In the linkage that tilts a robot's head, two joints need a 25 mm pivot. Measured from the middle of the joint, two moving links, each 12 mm thick with a lined bore, lie from 13 to 25 mm out on both sides. Outside them are the two 8 mm plates of a welded fork, from 25.5 to 33.5 mm, reamed in line. In one of the joints a 25 mm wide cylinder eye sits in the middle and pulls with up to 34.5 kN under the rated load. Each link pulls with up to 24.8 kN while it swings. Fixed plates pass 40 mm from the middle on either side. Outdoors, 80 pivots a year.

The joint with the cylinder eye bends its pin most. If the fork plates take the whole pull, half of 34.5 kN acts over about 23 mm on each side. That is 400 N m, or about 260 MPa in a 25 mm pin.

The surface matters too, because the lined bores swing on it under load. I use 42CrMo4, turned, induction hardened, ground to 24.95 mm and hard chromed.

Only 6.5 mm is free outside each fork plate, too little for a screwed cap with safe clearance. So the pin has a groove for a standard circlip near each end, 1.3 mm wide and 23.9 mm in diameter. The grooves lie outside the plates, where the pin carries no bending.

They are 67.8 mm apart, 0.8 mm more than the fork is wide, so the clips go on even if welding has spread it a little. At 74.4 mm overall, the pin clears the fixed plates by 2.8 mm a side.

CAD program (build123d, mm):

```python
"""Knee pin."""

from build123d import *

RUNNING = 0.05  # comes off a pin or shaft
END_PLAY = 0.8  # between a pin's circlips and the welded cheeks
LEAD_IN = 0.8
KNEE_PIN_D = 25
CIRCLIP = {20: 19, 25: 23.9}  # groove diameters, DIN 471
GROOVE_W = 1.3
PIN_NOSE = 2
HUB_OD = 60
FORK_T = 8
BOOM_W = 100
MOUTH_T = 10
ROCKER_Y = 25.5
ROCKER_T = 8
SIDES = (-1, 1)


def rims(part, *radii):
    """The round edges of those radii in the two end faces of a turned part."""
    levels = part.edges().filter_by(GeomType.CIRCLE).group_by(Axis.Z)
    return [e for e in levels[0] + levels[-1] if not radii or any(abs(e.radius - r) < 0.01 for r in radii)]


ROLLER_GRIP, KNEE_GRIP, TILLER_GRIP = [width + END_PLAY for width in (BOOM_W + 2 * MOUTH_T, 2 * (ROCKER_Y + ROCKER_T), HUB_OD + 2 * FORK_T)]
d = KNEE_PIN_D
grip = KNEE_GRIP

with BuildPart() as pin:
    Cylinder((d - RUNNING) / 2, grip + 2 * (GROOVE_W + PIN_NOSE))
    chamfer(rims(pin), LEAD_IN)
    with BuildSketch(Plane.XZ):  # grooves for circlips DIN 471
        with Locations(*[(CIRCLIP[d] / 2 + 1, s * (grip + GROOVE_W) / 2) for s in SIDES]):
            Rectangle(2, GROOVE_W)
    revolve(axis=Axis.Z, mode=Mode.SUBTRACT)

result = pin.part
```
